Fits on each end face of a motor stator, carries the coils' end turns over the iron, and at the rear also holds the board that joins them. Datum: stack face and shaft axis.

- Eight poles, 9 mm wide, 45° apart; bore 50.2 mm, to be kept clear. Slot backs lie 37.3 mm from the axis.
- Slot liners of 0.25 mm film stand 2 mm out of the stack along the pole sides and slot backs.
- Coils: 0.9 mm wire between 28.3 and 35.9 mm from the axis, building up 6.2 mm over their support.
- Board: 1.6 mm thick, located by 2.2 mm notches at radius 38.6, at 67.5°, 112.5°, 247.5° and 337.5°.
- Room in the end bells: at least 76.4 mm across eight flats, 14 mm deep, round a hub of 52.8 mm.
- 100 V, up to 120 °C, flame-retardant.
- 40,000 a year.

This shape of arms, walls and pegs has to insulate, so I mould it in flame-retardant PA6-GF30.

An arm crosses each pole on two ribs 2.2 mm high, which stand between the liners' cuffs with 0.05 mm of play. The cuffs pass under the arm, so no bare iron shows at the joint. The arm is 9.5 mm wide and its top edges have a 1.5 mm radius, so the wire bends without cracking its enamel. Its top lies at 3.8 mm and the coil reaches 10.0, so the outer rim is 10.2 mm high and the board rests on it clear of the wire.

Horns at the inner end stop turns from slipping into the bore. Lips 1.1 mm thick reach 3 mm into the slots, hold the insulator in place and press the liners back. Four 2 mm pegs at unequal spacings let the board fit one way only. The mould parts under the rim, and its core forms ribs and lips. Both ends use the same piece.

The part in CadQuery (millimetres):

```python
"""End insulator. Stands on the stack's face at z = 0 and covers the liners' cuffs: a rim, an arm and a horn over each pole, a lip in each slot, and pegs for the winding board."""

from math import cos, radians, tan
import cadquery as cq

POLES = 8
POLE_W = 9
HALF_POLE = 180 / POLES
YOKE = 37.3  # from the axis to the flat back of the slots
SLOT_BACK_R = 2
LINER_T = 0.25
LINER_CUFF = 2
FOOT_H, FOOT_T, FOOT_PLAY = LINER_CUFF + 0.2, 1.2, 0.05  # the insulator stands on ribs between the liners' cuffs
ARM_W, ARM_H, ARM_R = POLE_W + 2 * LINER_T, FOOT_H + 1.6, 1.5
RIM_IN, RIM_OUT, RIM_R, RIM_H = 36.95, 38, 10, 10.2
HORN_IN, HORN_OUT, HORN_W = 26.8, 28.1, 14
LIP_T, LIP_W, LIP_L = 1.2, 7, 3
PEG_R = 38.6
PEG_D = 2
PEG_H = 3
PEG_POST_D = 3
PEG_ANGLES = [HALF_POLE * k for k in (3, 5, 11, 15)]  # unlike spacings: the winding board fits one way only
LEAD_IN = 0.4


def turned(part, angle):
    """A part, turned about the axis."""
    return part.rotate((0, 0, 0), (0, 0, 1), angle)


def octagon(flat, radius):
    """A sketch of an octagon with rounded corners, its flats facing the poles."""
    return cq.Sketch().regularPolygon(flat / cos(radians(HALF_POLE)), POLES, HALF_POLE).vertices().fillet(radius)


def revolved(profile):
    """A solid of revolution about z through points (r, z)."""
    return cq.Workplane("XZ").polyline(profile).close().revolve(360, (0, 0), (0, 1))


def slope(length, angle):
    return length * tan(radians(angle))


back = (YOKE - LINER_T) / cos(radians(HALF_POLE))
wing = back - slope(LIP_W / 2, HALF_POLE)
lip_points = [
    (back, 0),
    (wing, LIP_W / 2),
    (wing - LIP_T, LIP_W / 2),
    (back - LIP_T, 0),
    (wing - LIP_T, -LIP_W / 2),
    (wing, -LIP_W / 2),
]
lip = cq.Sketch().polygon(lip_points + lip_points[:1]).vertices("not(>Y or <Y)").fillet(SLOT_BACK_R)
start, length, foot = HORN_IN + 0.2, YOKE - HORN_IN, (POLE_W - FOOT_T) / 2 - FOOT_PLAY
draft = slope(RIM_H - FOOT_H, 0.5)

horn_sides = (
    cq.Workplane("YZ")
    .polyline([
        (-HORN_W / 2, FOOT_H),
        (HORN_W / 2, FOOT_H),
        (HORN_W / 2 - draft, RIM_H),
        (-HORN_W / 2 + draft, RIM_H),
    ])
    .close()
    .extrude(2 * HORN_OUT)
)
horn_ring = revolved([(HORN_IN, FOOT_H), (HORN_OUT, FOOT_H), (HORN_OUT - draft, RIM_H), (HORN_IN + draft, RIM_H)])
horn = turned(horn_ring, 180).intersect(horn_sides)

feet = (
    cq.Workplane("YZ", origin=(start, 0, 0))
    .pushPoints([(-foot, FOOT_H / 2), (foot, FOOT_H / 2)])
    .rect(FOOT_T, FOOT_H)
    .extrude(length)
)
arm = (
    cq.Workplane("XY", origin=(start, 0, FOOT_H))
    .box(length, ARM_W, ARM_H - FOOT_H, centered=(False, True, False))
    .edges("|X and >Z")
    .fillet(ARM_R)
    .union(feet)
    .union(horn)
)

post = (
    cq.Workplane("XY", origin=(PEG_R, 0, FOOT_H))
    .circle(PEG_POST_D / 2)
    .extrude(RIM_H - FOOT_H, taper=1)
)
corner = (
    cq.Workplane("XY", origin=(0, 0, FOOT_H))
    .placeSketch(lip)
    .extrude(-(FOOT_H + LIP_L), taper=0.5)
    .union(cq.Workplane("XY", origin=(0, 0, FOOT_H)).placeSketch(lip).extrude(ARM_H - FOOT_H))
    .union(post)
)

peg = revolved([
    (0, 0),
    (PEG_D / 2, 0),
    (PEG_D / 2, PEG_H - 1),
    (PEG_D / 2 - LEAD_IN, PEG_H),
    (0, PEG_H),
]).translate((PEG_R, 0, RIM_H))

rim_bore = (
    cq.Workplane("XY", origin=(0, 0, RIM_H))
    .placeSketch(octagon(RIM_IN + draft, RIM_R - 1.5))
    .extrude(-(RIM_H - FOOT_H), taper=0.5)
)
insulator = (
    cq.Workplane("XY", origin=(0, 0, FOOT_H))
    .placeSketch(octagon(RIM_OUT, RIM_R))
    .extrude(RIM_H - FOOT_H, taper=0.5)
    .cut(rim_bore)
)
for k in range(POLES):
    insulator = insulator.union(turned(arm, 2 * HALF_POLE * k))
for k in range(POLES):
    insulator = insulator.union(turned(corner, HALF_POLE * (2 * k + 1)))
for angle in PEG_ANGLES:
    insulator = insulator.union(turned(peg, angle))

result = insulator
```
